Inside a rover's thin-walled body, a frame takes the suspension's forces. Design its left side plate, one a year. Datum: the body pivot, x rearward, y up.

- Bearing housing: 56 mm through the plate, six M4 screws on a 66 mm circle, the first at 30° from the x axis.
- Cross tubes to the other side, M6: (-72, 34) and (-22, -68).
- Rope idler brackets, M6: (120, ±39.75) and (179, ±39.75). Each rope pulls its bracket towards the pivot with up to 2.9 kN.
- One M6 screw through the side wall at (120, 0).
- A 10 mm dowel on the suspension, 41 mm from the pivot, must be stopped at ±20° from the x axis, with up to 3.7 kN. It ends 2 mm short of the wall.
- Outer face flat against the wall: no screw heads may stand out.
- The lid's gasket needs a seat at y = 64 from x = -124 to 190.
- The frame must lift out upward.

Every interface lies in one plane, and the wall side must stay flat. So it is an 8 mm plate, cut by laser and then drilled, countersunk and tapped in a jig. The M6 heads sink into the outer face.

The bars above and below the largest window, which take the ropes' pull, are 12 and about 10 mm wide: 2.9 kN over 10 x 8 mm is 36 MPa in plain compression. The rope runs 52 mm off the pivot, so its pull also turns the plate with 151 N m, which the screw in the side wall, 120 mm from the pivot, holds with 1.26 kN. Half of that in each bar, with half the window's 52 mm as its lever, bends the narrower one with 16.3 N m, or 123 MPa. Together that is 159 MPa, a third of what 7075-T6 yields at. Tapering webs reach out to the two cross tubes. The windows, slots and round holes save weight.

The stop is an arc slot, 10.4 mm wide on a 41 mm radius. Its ends meet the dowel at 20°, so no extra part is needed. 7075-T6 resists the dowel's 3.7 kN, which is 62 MPa over the 10 x 6 mm where they meet.

The top edge runs straight at y = 64 and seats the gasket itself. A separate rim on the wall would hang over the frame and keep it from lifting out.

CAD program (CadQuery, mm):

```python
"""Left frame plate."""

from math import acos, atan2, cos, degrees, hypot, radians, sin
import cadquery as cq


def polar(r, angle, about=(0, 0)):
    return (about[0] + r * cos(radians(angle)), about[1] + r * sin(radians(angle)))


CLEARANCE = {3: 3.4, 4: 4.5, 5: 5.5, 6: 6.6}

PIVOT_Z = 395
ROCK = 20
BODY_W = 544
BODY_FRONT = -152
DECK_Z = 464
WALL, LID_T = 3, 1
HALF_W = BODY_W / 2
WALL_TOP = DECK_Z - LID_T
INSIDE_X = HALF_W - WALL
BLOCK = 24
GASKET_ROOM = 4
RIM_Z = WALL_TOP - GASKET_ROOM
HOUSING_D = 56
HOUSING_BOLT_R = 33
ROPE_X = 234
ROPE_R = 52
STOP_R = 41
STOP_D = 10
FRAME_T, FRAME_R = 8, 48
FRAME_X = INSIDE_X - FRAME_T
FRAME_TOP, FRAME_FRONT = RIM_Z - PIVOT_Z, BODY_FRONT + WALL + BLOCK + 0.5
FRAME_WINDOWS, FRAME_SLOTS = [((-50, 24), 26), ((-16, -46), 18)], [(-88, FRAME_R, 12), (120, 180, 8)]  # place and diameter; ends and height under the top edge
FRAME_TIE = (120, 0)  # a screw through the side wall passes on the body's pitching moment
CROSS_TUBES = [(-72, 34), (-22, -68)]
IDLER_Y = 120
IDLER_R = 32
IDLER_W = 12.5
IDLER_X = ROPE_X - IDLER_R
BRACKET_T = 12
BRACKET_NOSE = 11
BRACKET_REACH = FRAME_X - IDLER_X
BRACKET_Z = ROPE_R - (IDLER_W + BRACKET_T) / 2
IDLER_TUBES = [(IDLER_Y + BRACKET_REACH, s * BRACKET_Z) for s in (-1, 1)]
FRAME_REAR = IDLER_Y + BRACKET_REACH + BRACKET_NOSE
FRAME_BOLTS = [*CROSS_TUBES, *((IDLER_Y, s * BRACKET_Z) for s in (-1, 1))]


def wrap(a, b):
    """The outline of a belt drawn round two circles (x, y, radius)."""
    heading = degrees(atan2(b[1] - a[1], b[0] - a[0]))
    spread = degrees(acos((a[2] - b[2]) / hypot(b[0] - a[0], b[1] - a[1])))
    return (
        cq.Workplane("XY")
        .moveTo(*polar(a[2], heading - spread, a))
        .lineTo(*polar(b[2], heading - spread, b))
        .threePointArc(polar(b[2], heading, b), polar(b[2], heading + spread, b))
        .lineTo(*polar(a[2], heading + spread, a))
        .threePointArc(polar(a[2], heading + 180, a), polar(a[2], heading - spread, a))
        .close()
    )


def window(start, end, low, high, margin, radius):
    """The opening that stays between bars along the sides of a rectangle, with round corners."""
    return (
        cq.Sketch()
        .push([((start + end) / 2, (low + high) / 2)])
        .rect(end - start - 2 * margin, high - low - 2 * margin)
        .reset()
        .vertices()
        .fillet(radius)
    )


foot, bar = -BRACKET_Z - BRACKET_NOSE, 12

# Reaches from the pivot to the cross tubes and the idlers' brackets.
# Its top edge seats the lid's gasket in place of a rim, so that the whole frame lifts out.
plate = (
    cq.Workplane("XY")
    .polyline([(0, -FRAME_R), (FRAME_REAR, foot), (FRAME_REAR, FRAME_TOP), (FRAME_FRONT, FRAME_TOP), (FRAME_FRONT, FRAME_TOP - 5), CROSS_TUBES[0]])
    .close()
    .extrude(FRAME_T)
    .edges("|Z").edges(">X").edges("<Y")
    .chamfer(4)
)
for at in CROSS_TUBES:
    plate = plate.union(wrap((0, 0, FRAME_R - 4), (*at, 14)).extrude(FRAME_T))

plate = plate.faces(">Z").workplane(origin=(0, 0, 0)).circle(HOUSING_D / 2 + 0.1).cutThruAll()

# the slot that ends the rocker's travel
travel, half = ROCK - 0.3, (STOP_D + 0.4) / 2
inner, outer = STOP_R - half, STOP_R + half
plate = plate.cut(
    cq.Workplane("XY")
    .moveTo(*polar(inner, -travel))
    .threePointArc((inner, 0), polar(inner, travel))
    .threePointArc(polar(half, travel + 90, polar(STOP_R, travel)), polar(outer, travel))
    .threePointArc((outer, 0), polar(outer, -travel))
    .threePointArc(polar(half, -travel - 90, polar(STOP_R, -travel)), polar(inner, -travel))
    .close()
    .extrude(FRAME_T)
)

for start, end, low, high in ((STOP_R + 3, IDLER_Y, foot, FRAME_TOP), (IDLER_Y, IDLER_Y + BRACKET_REACH, -BRACKET_Z, BRACKET_Z)):
    plate = plate.cut(cq.Workplane("XY").placeSketch(window(start, end, low, high, bar, 10)).extrude(FRAME_T))
for start, end, high in FRAME_SLOTS:
    plate = plate.cut(
        cq.Workplane("XY")
        .center((start + end) / 2, FRAME_TOP - (bar + high) / 2)
        .slot2D(end - start, high)
        .extrude(FRAME_T)
    )

top = plate.faces(">Z").workplane(origin=(0, 0, 0))
for at, d in FRAME_WINDOWS:
    top = top.pushPoints([at]).hole(d)

result = (
    top
    .pushPoints(FRAME_BOLTS + IDLER_TUBES)
    .cskHole(CLEARANCE[6], 13.5, 90)
    .polarArray(HOUSING_BOLT_R, 30, 360, 6)
    .hole(4)
    .pushPoints([FRAME_TIE])
    .hole(6)
)
```
